- Closes one end of an upright heating element and holds it off a steel deck. Each element has one above and one below; 12,000 a year.
- Datum: the element's axis, 34 mm from the deck, and the end face concerned.
- Element: 180 mm long, under 0.8 kg, 240 °C. Each end has ports for 3.5 mm tapping screws at ±28 mm. The body is 22 mm deep, with ribs behind it that leave the middle 28 mm free.
- Lower end: a ceramic nose, 27 x 13 mm with round ends, projects 10 mm. The deck has M4 threads at ±6 mm, 15 mm below the end.
- Upper end: retain a 46.4 x 17.6 mm cement seal. The deck has a bridge 10 to 16 mm below the end, clear height 1.8 mm, clear width 24.6 mm at 1.5 mm height. The element grows 0.9 mm upward.
- The deck, at about 150 °C, should receive little heat.

Both ends can share one shape, because both feet point down. That doubles the run to 12,000 and pays for a compound die; one bend finishes the piece.

Stainless steel passes little heat. The leg is 24 x 1.5 mm with 23 mm free, so 16 W/mK x 36 mm² x 90 K / 23 mm gives about 2 W. It is strong enough: 8 N at 34 mm on the 5.6 mm³ left beside the foot's screw holes is 48 MPa, even if one leg takes it all.

The foot is 22 mm long. Below, two 4.5 mm holes take its screws. Above, it passes under the bridge with 0.3 mm of play and reaches 4.5 mm beyond, so 0.9 mm of growth can't free it.

The 65 x 22 mm plate has a 27.6 x 13.6 mm opening for the nose. At the upper end the rim round that opening still overlaps the cement and holds it in.

The part in build123d (millimetres):

```python
"""Element bracket. Closes an end of the case and holds it off the deck. The lower one's foot is screwed down, the upper one's slides.

The origin is on the element's axis, in the plate's upper face; y points to the deck and z up.
At the lower end that face lies on the element's end face, at the upper end 1.5 mm above it.
"""

from build123d import *

SIDES = (-1, 1)
M4_CLEAR = 4.5
ELEMENT_LIFT = 34
CASE_H = 22
PORT_X = 28
BRACKET_W, BRACKET_T, BRACKET_R, BRACKET_CORNER, BRACKET_HOLE = 65, 1.5, 1.5, 3, 3.9
FOOT_W, FOOT_L, FOOT_X, FOOT_SCREW = 24, 22, 6, 15
PLUG_PLAY = 0.3
NOSE_H = 13
CUP_X = 7


def folded(middle, thickness, radius):
    """Section of a folded sheet, from the corners of its middle line and its inside radius."""
    with BuildSketch(mode=Mode.PRIVATE) as section:
        for side in (Side.LEFT, Side.RIGHT):
            with BuildLine():
                FilletPolyline(*middle, radius=radius + thickness / 2)
                offset(amount=thickness / 2, side=side)
            make_face()
    return section.sketch


half, foot = BRACKET_T / 2, ELEMENT_LIFT - BRACKET_T / 2
with BuildPart() as bracket:
    with BuildSketch(Plane.YZ):
        add(folded([(0, -half), (foot, -half), (foot, -FOOT_L)], BRACKET_T, BRACKET_R))
    extrude(amount=FOOT_W / 2, both=True)
    fillet(bracket.edges().filter_by(Axis.Y).group_by(Axis.Z)[0], BRACKET_CORNER)
    with BuildSketch():
        RectangleRounded(BRACKET_W, CASE_H, BRACKET_CORNER)
    extrude(amount=-BRACKET_T)
    fillet([e for e in bracket.edges().filter_by(Axis.Z) if e.is_interior], BRACKET_R)
    with BuildSketch():  # for the plug's nose and the screws into the ports
        SlotCenterToCenter(2 * CUP_X, NOSE_H + 2 * PLUG_PLAY)
        with GridLocations(2 * PORT_X, 0, 2, 1):
            Circle(BRACKET_HOLE / 2)
    extrude(amount=-BRACKET_T, mode=Mode.SUBTRACT)
    with BuildSketch(Plane.XZ):
        with Locations(*[(s * FOOT_X, -FOOT_SCREW) for s in SIDES]):
            Circle(M4_CLEAR / 2)
    extrude(amount=-ELEMENT_LIFT, mode=Mode.SUBTRACT)

result = bracket.part
```
